One half of a robot forearm's skin, which carries everything inside. z runs up from the elbow face; the halves meet at y = 0, and this one lies at y < 0.

- Flange: 60 mm spigot, z 3 to 16, with radial M2.5 screws at z 9, at 225 and 305°.
- Wrist housing: a tongue at x -10 to 22, z 188 to 200, outer face y -26, with M2.5 threads at x -3 and 15, z 194.
- Servo bed: underside y -6, M3 screws at (x, z) (±22, 32), (-25, 169), (35, 169).
- Servos: down to y -24.7, within x ±35, z 48 to 151.
- Board: underside y -14, M2.5 at x -16.5 and 26.5, z 169 and 196. Converter: y -27, M2.5 at x ±13.5, z 34.5.
- Other half: six M3 screws.
- Passes a 105 mm ring; lets heat out.
- 5.2 N m of bending at the flange, shared with the other half. 40 a year.

At 40 a year a mould for a 197 mm shell with this many posts doesn't pay, so it is sintered in PA12. It stands upright in the machine, which keeps layer steps off the skin.

The skin is 2 mm thick and swells from 68 mm at the flange to 90 × 78 mm round the servos. Its largest diagonal is about 94 mm, inside the ring.

Posts rise to each neighbour's underside and take melted-in brass inserts, because these screws are undone for service. The four bed posts also get 3 mm webs, 26 mm long, to brace them.

Two groups of five slots, 2 × 20 mm, let heat out. Ribs 3 mm high run on either side of them and stiffen the wall that they weaken. Along the split a lip 2 mm high reaches into the other half and lines up the two skins. A pad inside the upper end meets the housing's tongue with 0.2 mm of play.

The part in CadQuery (millimetres):

```python
"""Forearm shell."""

import math
import cadquery as cq

SIDE_GAP = 0.2  # at the housing's tongue and round the flange's spigot
FAR = 20  # unit of the cutters' reach; three of them pass the skin
CLEAR = {2.5: 2.9, 3: 3.4}  # clearance holes by thread
SUNK_HEAD = 5.6  # ISO 10642 M2.5
INSERT_L = 4
CUFF_Z = 292  # the cuff's top above the elbow face
GLUE_GAP = 0.1
CUFF_H = 25
CUFF_R = 27.3
SHELL_WALL, HOUSING_Z = 2, 200
FLANGE_D = 68
FLANGE_T = 3
FLANGE_SPIGOT = 60
FLANGE_H = 16
RADIAL_SCREWS, RADIAL_Z = (45, 135, 225, 305), 9  # one is off the square, so that the shells go on one way only
ARM_ROWS = [(FLANGE_T, -34, 34, -34, 34, 2), (22, -39.5, 39.5, -36.5, 36.5, 2.3), (46, -44.5, 44.5, -39, 39, 2.8), (70, -45, 45, -39, 39, 2.8), (95, -45, 45, -39, 39, 2.8), (125, -43.3, 45, -37.7, 37.7, 2.75),
            (150, -41.5, 45, -36, 36, 2.7), (HOUSING_Z, -33, 45, -31, 31, 2.3), (222, -30.5, 39, -29.7, 29.7, 2.1), (244, -28.6, 30, -28.6, 28.6, 2), (CUFF_Z - CUFF_H, -CUFF_R, CUFF_R, -CUFF_R, CUFF_R, 2)]
TONGUE_X = 6
TONGUE_W = 32
TONGUE_OUT = 26
TONGUE_L = 12
TONGUE_PITCH = 18
SHELL_SCREWS = [(-34.5, 26), (34.5, 26), (-38, 115), (40.5, 115), (-30, 182), (40, 182)]
SHELL_BOSS = 8
RIBS_X, RIB_T, RIB_H, LIP_H = (-13, 13), 2, 3, 2
VENTS, VENT_W, VENT_L, VENT_PITCH, VENTS_Z = 5, 2, 20, 4, (34, 170)
BED_TOP, BED_T = 2, 8
WEB_T, WEB_L = 3, 26  # they brace the bed's posts
BED_SCREWS = [(-22, 32), (22, 32), (-25, 169), (35, 169)]
CONVERTER_AT = (0, -27, 32.5)
CONVERTER_PITCH = 27
CONVERTER_HOLES_Y = 2
BOARD_AT = (5, -14, 185.5)
BOARD_SCREWS = [(side * 21.5, y) for side in (-1, 1) for y in (-16.5, 10.5)]


def facing(at, way):
    """A place at a point, with its z along a direction."""
    return cq.Plane(origin=at, normal=way)


def radial(angle, radius, z):
    """A place on a cylinder about z, facing outward."""
    c, s = math.cos(math.radians(angle)), math.sin(math.radians(angle))
    return facing((radius * c, radius * s, z), (c, s, 0))


def bore(part, place, d, depth, above=0):
    """The part with a flat-bottomed hole, down from a place."""
    return part.cut(cq.Workplane(place).workplane(offset=above).circle(d / 2).extrude(-(depth + above)))


def insert_hole(part, place, thread, screw_room=2, length=INSERT_L):
    part = bore(part, place, thread + 1, length)
    return bore(part, place, CLEAR[thread], length + screw_room)


def countersink(part, place, depth, above=2):
    """For an ISO 10642 M2.5 screw whose head lies flush with the place."""
    part = part.cut(cq.Workplane(obj=cq.Solid.makeCone(SUNK_HEAD / 2, 0, SUNK_HEAD / 2, place.origin, place.zDir * -1)))
    part = bore(part, place, SUNK_HEAD, 0, above)
    return bore(part, place, CLEAR[2.5], depth)


def eased(rows, count):
    """Rows at even steps, on curves that pass through the given ones and never overshoot them."""
    steps = [math.hypot(b[0] - a[0], max(abs(v - u) for u, v in zip(a[1:], b[1:]))) for a, b in zip(rows, rows[1:])]
    rates = [[(v - u) / h for u, v in zip(a, b)] for a, b, h in zip(rows, rows[1:], steps)]
    slopes = [rates[0], *([2 * p * q / (p + q) if p * q > 0 else 0 for p, q in zip(a, b)] for a, b in zip(rates, rates[1:])), rates[-1]]
    out = []
    for i in range(count):
        s, k = i * sum(steps) / (count - 1), 0
        while k < len(steps) - 1 and s > steps[k]:
            s, k = s - steps[k], k + 1
        t, h = s / steps[k], steps[k]
        out.append([(1 + 2 * t) * (1 - t) ** 2 * a + t * (1 - t) ** 2 * h * p + t * t * (3 - 2 * t) * b + t * t * (t - 1) * h * q for a, b, p, q in zip(rows[k], rows[k + 1], slopes[k], slopes[k + 1])])
    return out


def oval(z, x0, x1, y0, y1, n=2.1):
    """A closed section at height z. n: 2 an ellipse, 3 full."""
    points = []
    for k in range(24):
        c, s = math.cos(math.radians(15 * k + 97.5)), math.sin(math.radians(15 * k + 97.5))
        r = (abs(c) ** n + abs(s) ** n) ** (-1 / n)
        points.append(cq.Vector((x0 + x1 + (x1 - x0) * r * c) / 2, (y0 + y1 + (y1 - y0) * r * s) / 2, z))
    return cq.Wire.assembleEdges([cq.Edge.makeSpline(points, periodic=True, parameters=list(range(25)))])


def skin(rows, wall=0, count=16):
    """A smooth solid through rows of ovals, or the room inside its wall."""
    sections = [oval(z, x0 + wall, x1 - wall, y0 + wall, y1 - wall, n) for z, x0, x1, y0, y1, n in eased(rows, count)]
    return cq.Workplane(obj=cq.Solid.makeLoft(sections))


def arm_skin(wall=0):
    """The forearm from the flange to the cuff, or what lies a wall's thickness inside it and runs past both ends."""
    past = 1 if wall else 0
    return skin([(ARM_ROWS[0][0] - past, *ARM_ROWS[0][1:]), *ARM_ROWS[1:-1], (ARM_ROWS[-1][0] + past, *ARM_ROWS[-1][1:])], wall, 22)


def block(x0, x1, y0, y1, z0, z1):
    return cq.Workplane("XY").box(x1 - x0, y1 - y0, z1 - z0, centered=False).translate((x0, y0, z0))


TONGUE_SCREWS = [(TONGUE_X + k * TONGUE_PITCH / 2, HOUSING_Z - TONGUE_L / 2) for k in (-1, 1)]
TONGUE_SEAT = TONGUE_OUT + 4.5
FLANGE_SCREW_AT = [radial(angle, FLANGE_D / 2 + 1.2, RADIAL_Z) for angle in RADIAL_SCREWS]


def vents(places, length):
    """Rows of slots through both sides of the forearm."""
    points = [(x + (k - (VENTS - 1) / 2) * VENT_PITCH, z) for x, z in places for k in range(VENTS)]
    return cq.Workplane("XZ").pushPoints(points).slot2D(length, VENT_W, 90).extrude(3 * FAR, both=True)


# a board's y runs up the arm
BOARD = cq.Plane(origin=BOARD_AT, xDir=(-1, 0, 0), normal=(0, 1, 0))
CONVERTER = cq.Plane(origin=CONVERTER_AT, xDir=(-1, 0, 0), normal=(0, 1, 0))
CONVERTER_SCREWS = [CONVERTER.toWorldCoords((side * CONVERTER_PITCH / 2, CONVERTER_HOLES_Y, 0)).toTuple() for side in (-1, 1)]


def half_shell(posts, webs=()):
    """The half of the forearm's skin at -y, with ribs, vents, posts (x, y of the top, z, across), webs (x, z) and its seats on the flange and the wrist housing."""
    half = block(-3 * FAR, 3 * FAR, -3 * FAR, 0, 0, HOUSING_Z)

    room = arm_skin(SHELL_WALL)
    inside_ribs = arm_skin(SHELL_WALL + RIB_H)
    for x in RIBS_X:
        room = room.cut(block(x - RIB_T / 2, x + RIB_T / 2, -3 * FAR, -FAR, FLANGE_H - 1, HOUSING_Z - TONGUE_L - 2).cut(inside_ribs))
    room = room.cut(block(-3 * FAR, 3 * FAR, -3 * FAR, 3 * FAR, 0, FLANGE_H))
    room = room.cut(block(TONGUE_X - TONGUE_W / 2, TONGUE_X + TONGUE_W / 2, -3 * FAR, -TONGUE_OUT - SIDE_GAP, HOUSING_Z - TONGUE_L - 3, HOUSING_Z + 1))
    for x, y, z, d in posts:
        room = bore(room, facing((x, y, z), (0, 1, 0)), d, 3 * FAR, 0 if y else 3 * FAR)
    for x, z in webs:
        room = room.cut(block(x - WEB_T / 2, x + WEB_T / 2, -3 * FAR, BED_TOP - BED_T - 0.5, z - WEB_L / 2, z + WEB_L / 2))

    shell = arm_skin().intersect(half).cut(room)
    shell = bore(shell, facing((0, 0, FLANGE_H + 0.5), (0, 0, 1)), FLANGE_SPIGOT + 2 * SIDE_GAP, FLANGE_H)
    shell = shell.cut(vents([(0, z) for z in VENTS_Z], VENT_L))
    for place in FLANGE_SCREW_AT:
        if place.origin.y < 0:
            shell = countersink(shell, place, 7, 8)
    for x, z in TONGUE_SCREWS:
        shell = countersink(shell, facing((x, -TONGUE_SEAT, z), (0, -1, 0)), TONGUE_SEAT - TONGUE_OUT, 4)
    return shell


def lip(wall, high):
    """A strip inside the skin along both edges of the split."""
    strip = block(-3 * FAR, 3 * FAR, *high, SHELL_SCREWS[0][1], SHELL_SCREWS[-1][1]).intersect(arm_skin(wall))
    for x, z in SHELL_SCREWS:
        strip = strip.cut(block(x - FAR, x + FAR, -FAR, FAR, z - SHELL_BOSS / 2 - 3 * wall, z + SHELL_BOSS / 2 + 3 * wall))
    return strip


bed = [(x, BED_TOP - BED_T, z) for x, z in BED_SCREWS]
board = [BOARD.toWorldCoords((x, y, 0)).toTuple() for x, y in BOARD_SCREWS] + CONVERTER_SCREWS
posts = [(x, 0, z, SHELL_BOSS) for x, z in SHELL_SCREWS] + [(*p, 7.5) for p in bed] + [(*p, 6.5) for p in board]

shell = half_shell(posts, BED_SCREWS)
shell = shell.union(lip(SHELL_WALL / 2 + GLUE_GAP, (-LIP_H - 1, LIP_H)).cut(arm_skin(SHELL_WALL + 0.5)))
for at in [(x, 0, z) for x, z in SHELL_SCREWS] + bed:
    shell = insert_hole(shell, facing(at, (0, 1, 0)), 3)
for at in board:
    shell = insert_hole(shell, facing(at, (0, 1, 0)), 2.5)

result = shell
```
